3,000 a year are needed of the moving plate in a holding brake. Six springs push it against a lined disc; a ring magnet behind pulls it back 0.2 mm to free the disc.

- Magnet: pole rings from 32 to 50 mm and from 67 to 90 mm across. Pull 1100 N across the 0.2 mm gap when hot and on 21.6 V; more when cold or with the gap closed.
- Springs: 124 N each, 8 mm across, 39 mm from the axis, at 30°, 90° and so on every 60°.
- Guides: three fixed sleeves of 8 mm on the same radius at 60°, 180° and 300°. They also take the braking torque, 8.2 N·m on this plate.
- The magnet's three M4 cap screws, heads 7 mm across, sit on that radius at 0°, 120° and 240°. They must stay reachable from the disc's side.
- Lining: a ring from 57 to 68 mm across.
- A 29.6 mm shaft turns through the middle.
- Thickness at most 8.5 mm.

The plate closes the magnet's circuit, so it is mild steel. The outline is flat and has no tight fits, which suits laser cutting; the guide holes are then drilled in a jig and both faces ground, because the whole stroke is only 0.2 mm.

It is 90 mm across like the outer pole, with a 33 mm bore that clears the shaft and still covers most of the inner pole. At 7.8 mm thick it offers the flux π·50·7.8 = 1225 mm² at the inner pole's edge, more than the 1108 mm² of pole face that it covers.

The guide holes are 8.1 mm, so the plate slides with 0.1 mm of play. Each sleeve takes 8.2/0.039/3 = 70 N from the braking torque. Three notches, 8.25 mm wide and open at the rim, let the 7 mm screw heads and a key through. The springs press on solid steel between notches and holes.

The part in build123d (millimetres):

```python
"""Armature."""

import math
from build123d import *

BRAKE_D = 90
BRAKE_R = 39  # circle of springs, sleeves and screws
MOUNT_ANGLES = range(0, 360, 120)
SLEEVE_ANGLES = range(60, 360, 120)
ARMATURE_T = 7.8
ARMATURE_BORE = 33
GUIDE_HOLE = 8.1
NOTCH_W = 8.25


def polar(radius, angle):
    return radius * math.cos(math.radians(angle)), radius * math.sin(math.radians(angle))


def ring_of(radius, angles):
    return [polar(radius, angle) for angle in angles]


def notched_plate(bore):
    with BuildSketch() as plate:
        Circle(BRAKE_D / 2)
        for angle in MOUNT_ANGLES:
            with Locations(polar(BRAKE_R + NOTCH_W / 2, angle)):
                SlotCenterToCenter(NOTCH_W, NOTCH_W, rotation=angle, mode=Mode.SUBTRACT)
        Circle(bore / 2, mode=Mode.SUBTRACT)
    return plate.sketch


with BuildPart() as armature:
    extrude(notched_plate(ARMATURE_BORE), amount=ARMATURE_T)
    with Locations(*ring_of(BRAKE_R, SLEEVE_ANGLES)):
        Hole(GUIDE_HOLE / 2)

result = armature.part
```
